Design the compound gear that drives the output wheel of a small steering servo. It turns freely on a fixed 1.2 mm steel pin and rests on a smooth ring of the gear beneath; that ring's top is Z 0, on the pin's axis.

An acetal pinion drives it from 6.6 mm away on the +X side: 8 teeth, module 0.4, 25°, shifted out by 0.25 module, teeth from Z -0.3 to 1.9. It drives an acetal wheel 7.2 mm away on the -X side: 27 teeth of the same module and angle, shifted in by 0.25 module, from Z 2.0 to 5.9. A boss of the cover ends at Z 6.1.

At stall it receives 0.069 N·m; a third of that may last. All is greased. Play here shows at the steering, so keep it small. Output: 200,000 a year.

The centre distances settle the teeth: 33 in the first mesh leaves a 25-tooth wheel, and 36 in the second leaves a 9-tooth pinion.

The wheel has a 1.7 mm face, which ends 0.3 mm below the output wheel. The pinion runs on to Z 5.9 to use that wheel's whole width, with 0.2 mm of float under the cover. At stall the wheel's teeth take 0.069 / 0.005 = 14 N and the pinion's 0.069 / 0.0018 = 38 N. That is heavy for plastic, so every tooth gap ends in a full round, and long stalls remain a limit.

Both neighbours are acetal, so this gear is nylon, PA6. It is moulded to size with a 1.23 mm bore, just 0.03 mm over the pin. Three small gates feed the wheel evenly. They break off in wells 0.3 mm deep in the underside, so no stub stands proud of the face.

The model, in CadQuery:

```python
"""Third gear."""

import math
import cadquery as cq

LEAD_IN = 0.3
MESH_3 = (0.4, 8, 25)
MESH_4 = (0.4, 9, 27)
PRESSURE_ANGLE, SHIFT, TOPPING = 25, 0.25, 0.05  # in modules: pinions shifted out and wheels in, and what comes off the pinions' tips
BACKLASH = 0.05
MIDDLE_PIN_D = 1.2
PIN_PLAY = 0.03
WHEEL_GAP = 0.3
SECOND_Z = 20.5
SECOND_FACE = 1.7
THIRD_FACE = 1.7
OUTPUT_FACE = 3.9
THIRD_Z = SECOND_Z + SECOND_FACE + WHEEL_GAP
OUTPUT_Z = THIRD_Z + THIRD_FACE + WHEEL_GAP
THIRD_TOP_Z = OUTPUT_Z + OUTPUT_FACE
GATE_R, GATE_D, GATE_PIP, WELL_D, WELL_DEPTH = 3.1, 0.6, 0.2, 1.3, 0.3  # three pin gates, sunk in each compound gear's underside


def polar(radius, degrees):
    return radius * math.cos(math.radians(degrees)), radius * math.sin(math.radians(degrees))


GATES = [polar(GATE_R, angle) for angle in (0, 120, 240)]


def tip_radius(module, teeth, shift):
    return module * (teeth / 2 + 1 + shift - (TOPPING if shift > 0 else 0))


def gear_outline(module, teeth, shift, thinning, z, first=0):
    """Involute spur teeth at height z, the first of them so many pitches from +X."""
    angle = math.radians(PRESSURE_ANGLE)
    pitch_r = module * teeth / 2
    base_r, root_r, tip_r = pitch_r * math.cos(angle), pitch_r - module * (1.25 - shift), tip_radius(module, teeth, shift)
    thickness = module * (math.pi / 2 + 2 * shift * math.tan(angle)) - thinning

    def roll(radius):
        return math.acos(min(base_r / radius, 1))

    def half_width(radius):
        return math.degrees(thickness / (2 * pitch_r) + math.tan(angle) - angle - math.tan(roll(radius)) + roll(radius))

    # Below the foot the gap is a full round, tangent to both flanks, so that the root has no notch
    foot_r = pitch_r
    for _ in range(20):
        gap = math.pi / teeth - math.radians(half_width(foot_r))
        half_gap, slant = foot_r * math.sin(gap), gap + roll(foot_r)
        foot_r = math.hypot(half_gap, root_r + half_gap * (1 - math.sin(slant)) / math.cos(slant))
    start_r = max(base_r, foot_r)
    flank = [start_r + (tip_r - start_r) * part for part in (0, 0.15, 0.4, 0.7, 1)]
    step, foot, land = 360 / teeth, half_width(foot_r), half_width(tip_r)

    outline = cq.Workplane("XY").workplane(offset=z).moveTo(*polar(foot_r, first * step - foot))
    for at in ((first + k) * step for k in range(teeth)):
        rising = [polar(r, at - half_width(r)) for r in flank]
        falling = [polar(r, at + half_width(r)) for r in reversed(flank)]
        if foot_r < base_r:
            outline = outline.lineTo(*rising[0])
        outline = (
            outline.spline(rising[1:], includeCurrent=True)
            .lineTo(*polar(tip_r, at + land))
            .spline(falling[1:], includeCurrent=True)
        )
        if foot_r < base_r:
            outline = outline.lineTo(*polar(foot_r, at + foot))
        outline = outline.threePointArc(polar(root_r, at + step / 2), polar(foot_r, at + step - foot))
    return outline.close()


def pinion_outline(mesh, z):
    """A gap faces -X."""
    return gear_outline(mesh[0], mesh[1], SHIFT, 0, z, first=(mesh[1] + 1) % 2 / 2)


def wheel_outline(mesh, backlash=BACKLASH):
    return gear_outline(mesh[0], mesh[2], -SHIFT, backlash, 0)


def led_in_hole(diameter, depth, lead_in=LEAD_IN):
    """A cutter for a hole that runs up from its origin, with a chamfered mouth."""
    radius = diameter / 2
    return (
        cq.Workplane("XZ")
        .polyline([(0, 0), (radius + lead_in / 2, 0), (radius, lead_in), (radius, depth), (0, depth)])
        .close()
        .revolve(360, (0, 0), (0, 1))
    )


def compound_gear(driven, face, driving, top, pin_d):
    """A wheel with the next mesh's pinion on top of it, which runs on a pin; origin on the wheel's underside"""
    # Each gate breaks off in a well, short of the wheel's face and away from the thrust faces
    wells = cq.Workplane("XY").pushPoints(GATES).circle(WELL_D / 2).extrude(WELL_DEPTH)
    pips = (
        cq.Workplane("XY")
        .workplane(offset=WELL_DEPTH - GATE_PIP)
        .pushPoints(GATES)
        .circle(GATE_D / 2)
        .extrude(GATE_PIP)
    )
    return (
        wheel_outline(driven)
        .extrude(face)
        .union(pinion_outline(driving, face).extrude(top - face))
        .cut(led_in_hole(pin_d + PIN_PLAY, top))
        .cut(wells)
        .union(pips)
    )


top = THIRD_TOP_Z - THIRD_Z

result = compound_gear(MESH_3, THIRD_FACE, MESH_4, top, MIDDLE_PIN_D)
```
